Six pivots in the cabinet use this one part: two for each of two doors and two for a small flap, so 600 a year.

Each pivot is an M5 button-head screw, head 9.5 mm, that clamps your part against a fixed, threaded steel face. The moving sheet turns on it.
- The sheet has an 8.2 mm hole; the doors are painted afterwards. It is 1.2 mm thick on the doors and 0.5 on the flap.
- Between sheet and fixed face there must be 2 mm.
- Along the axis a door has 1.2 mm of play in all, the flap 2 mm. Tightening the screw must not use it up.
- The heavier door weighs about 2.2 kg and rests on its lower pivot.

Doors are opened by hand, many times a day. No one will oil them.

The screw has to be tight while the sheet stays free, so the bush must be longer than the sheet and its play together. That is 1.2 + 1.2 = 2.4 mm on a door and 0.5 + 2 = 2.5 mm on the flap. I make the spigot 3.5 mm long, which leaves room for paint, and the screw's head then clamps only the bush and keeps the sheet from coming off.

A flange 2 mm thick and 12 mm across sets the distance to the fixed face. The lower one carries the door: 22 N on about 60 mm² is 0.4 MPa, so it wears slowly.

The spigot is 7.9 mm in diameter, 0.3 less than the hole, because the doors are painted. The bore is 5.2 for the M5 screw.

Brass C360 runs dry against painted steel and cuts easily. The bush is turned from bar and parted off, with a small chamfer that guides the sheet on.

CAD program (build123d, mm):

```python
"""Hinge bush."""

from build123d import *

BUSH_FLANGE = 2
BUSH_SPIGOT = 3.5
BUSH_D = 8


def turned(points):
    """Revolves an outline of (radius, z) about z."""
    with BuildSketch(Plane.XZ) as outline:
        with BuildLine():
            Polyline(*points, close=True)
        make_face()
    revolve(outline.sketch.faces(), Axis.Z)


PIVOT_BORE, BUSH_TOP = 5.2, BUSH_FLANGE + BUSH_SPIGOT
HINGE_BUSH = [(BUSH_D / 2 - 0.35, BUSH_TOP), (BUSH_D / 2 - 0.05, BUSH_TOP - 0.3), (BUSH_D / 2 - 0.05, BUSH_FLANGE), (6, BUSH_FLANGE), (6, 0)]

with BuildPart() as bush:
    turned([(0, BUSH_TOP), *HINGE_BUSH, (0, 0)])
    Hole(PIVOT_BORE / 2)

result = bush.part
```
